- Stiffens the upper edge of a long scanner slot in a robot's plastic front hood, from the inside.
- Datum: the hood's upright axis and the floor. Hood inside radius 441 mm; the slot's upper edge is 161 mm above the floor.
- Nine M5 screws, 10 mm long, come from outside through the 4 mm hood, every 15° from -60° to 60°, at 179 mm. They go in on the bench, with the hood open behind; loose nuts are not wanted.
- Ultrasonic sensors with 28 mm nuts sit in the hood at 37.5° on each side, 200 mm up; their nuts reach down to about 184 mm.
- Bumps at the hood's lower edge bring about 50 N, and hands lift the hood by its rim.
- The scanner must see through the slot unhindered.
- 150 a year.

The slot cuts the hood nearly all round, and its edge would flap. A curved aluminium strip screwed behind it gives the edge its shape and also holds the threads, so no loose nuts are needed.

I use 5052, which rolls well, 6 mm thick. The 10 mm screws pass 4 mm of hood and then fill the thread. The strip is laser-cut without its notches, rolled to the hood's 441 mm inside radius, then notched, drilled and tapped; notched first, it would kink there in the rolls. It spans 66° to each side, 6° past the last screw.

It is 29 mm high, from 163 to 192 mm, so it stays 2 mm above the slot and out of the scanner's view. At the two ultrasonic sensors it would meet their nuts. There I cut it down to 8 mm over 10°, up to 171 mm. These are its weakest places, but the nearest screws, at 30° and 45°, stand just beyond each notch.

The model, in CadQuery:

```python
"""Upper strip."""

import math

import cadquery as cq

SIDES = (-1, 1)  # right, left
HOOD_R = 445
HOOD_WALL = 4
LOW_SONAR_ANGLE = 37.5
RING_SCREW_Z = (85, 179)
RING_SCREW_ANGLES = ((-60, -30, -15, 0, 15, 30, 60), (-60, -45, -30, -15, 0, 15, 30, 45, 60))
STRIP_T = 6
STRIP_SPAN = 66
STRIP_Z = ((72, 98), (163, 192))


def polar(radius, angle):
    return radius * math.cos(math.radians(angle)), radius * math.sin(math.radians(angle))


def level(z):
    return cq.Workplane("XY", origin=(0, 0, z))


def sector(z, inner, outer, start, angle):
    middle, end = start + angle / 2, start + angle
    return (
        level(z)
        .moveTo(*polar(inner, start))
        .lineTo(*polar(outer, start))
        .threePointArc(polar(outer, middle), polar(outer, end))
        .lineTo(*polar(inner, end))
        .threePointArc(polar(inner, middle), polar(inner, start))
        .close()
    )


row = 1

(low, top), radius = STRIP_Z[row], HOOD_R - HOOD_WALL
strip = sector(low, radius - STRIP_T, radius, -90 - STRIP_SPAN, 2 * STRIP_SPAN).extrude(top - low)

screw = (
    cq.Workplane("XZ", origin=(0, -radius, RING_SCREW_Z[row]))
    .circle(5 / 2)
    .extrude(3 * STRIP_T / 2, both=True)
)
for angle in RING_SCREW_ANGLES[row]:
    strip = strip.cut(screw.rotate((0, 0, 0), (0, 0, 1), angle))

if row:
    for side in SIDES:  # room for the low sonars
        strip = strip.cut(
            sector(low + 8, 10, HOOD_R, -95 + side * LOW_SONAR_ANGLE, 10).extrude(top - low)
        )

result = strip
```
